Your part holds a fibre duct out from a mounting plate. Measure from the corner where the back of its upright meets the underside of its foot.

- **Plate:** 3 mm thick, flat on the upright's front. Four M6 screws, 24 mm apart across and 51 mm in height, are centred 67.5 mm up. Your part must slide 20 mm up and down on them. The plate reaches 35 mm below their centre.
- **Duct holder:** 40 mm wide, on top of the foot, centred 110 mm out. It slides 25 mm inward and must stop at both ends. Its guide tongue is 40 × 12.6 mm and 2.5 mm deep, with an M12 bolt through the middle.
- **Duct:** its outer rib bears at 146 mm.
- **Post:** its edge comes within 22 mm of the centre line.

Both screw sizes leave 4.4 mm for your thickness. The load is 180 N down at 110 mm, in a dry hall. Yearly need: 4,000.

One strip with one square bend does this job. I choose S355MC, 4 mm thick, laser cut, bent on the press brake, tumbled and zinc plated. The grade is made for cold forming and takes the 3.5 mm inside radius. The 40 mm width matches the holder and clears the post.

The upright has two columns of two slots, each 47 × 6.6 mm, which give an M6 shank 41 mm of travel. The 4 mm web between them equals the sheet thickness. At the highest setting the plate still clears the bend by 4.5 mm.

In the foot, a 13 × 65 mm slot guides the 40 mm tongue and stops it after 25 mm. The foot ends at 147 mm, just past the centre of the duct's outer rib.

The weakest section is the upright beside its slots, with 26.8 mm of width left: 180 × 108 × 6 / (26.8 × 4²) = 272 MPa. Yield is 355 MPa, so the margin is 1.3.

The part in CadQuery (millimetres):

```python
"""Angle bracket."""

import cadquery as cq

CORNER_R = 1
ROW_PITCH = 51
COLUMN_PITCH = 24
WIDTH, BRACKET_T = 40, 4
UPRIGHT_H, FOOT_L = 121, 147
BEND_R = 3.5  # wider than a sharp fold, which would crack the sheet
SLOTS_Z = 67.5  # middle of the upright's slots, over the foot's underside
UPRIGHT_SLOT_L = 47  # two to a column, the web between them
UPRIGHT_SLOT_W = 6.6  # ISO 273 medium clearance for M6
FOOT_SLOT_W = 13  # ISO 273 fine clearance for M12
REACH_TRAVEL = 25  # inward only, so that the duct's floor ribs always stand over the foot
REACH = 174
CLIP_L = 128
TONGUE_L = 40
CLIP_X = REACH - CLIP_L / 2
FOOT_SLOT_X, FOOT_SLOT_L = CLIP_X - REACH_TRAVEL / 2, TONGUE_L + REACH_TRAVEL

bracket = (
    cq.Workplane("XZ")
    .polyline([(0, 0), (FOOT_L, 0), (FOOT_L, BRACKET_T), (BRACKET_T, BRACKET_T),
               (BRACKET_T, UPRIGHT_H), (0, UPRIGHT_H)])
    .close()
    .extrude(WIDTH / 2, both=True)
    .edges(cq.selectors.NearestToPointSelector((BRACKET_T, 0, BRACKET_T)))
    .fillet(BEND_R)
    .edges(cq.selectors.NearestToPointSelector((0, 0, 0)))
    .fillet(BEND_R + BRACKET_T)
    .edges("|X and >Z")
    .fillet(CORNER_R)
    .edges("|Z and >X")
    .fillet(CORNER_R)
)

# Height slots
height_slots = (
    cq.Workplane("YZ", origin=(0, 0, SLOTS_Z))
    .rarray(COLUMN_PITCH, ROW_PITCH, 2, 2)
    .slot2D(UPRIGHT_SLOT_L, UPRIGHT_SLOT_W, 90)
    .extrude(BRACKET_T)
)

# Reach slot under the clip
reach_slot = (
    cq.Workplane("XY", origin=(FOOT_SLOT_X, 0, 0))
    .slot2D(FOOT_SLOT_L, FOOT_SLOT_W)
    .extrude(BRACKET_T)
)

result = bracket.cut(height_slots).cut(reach_slot)
```
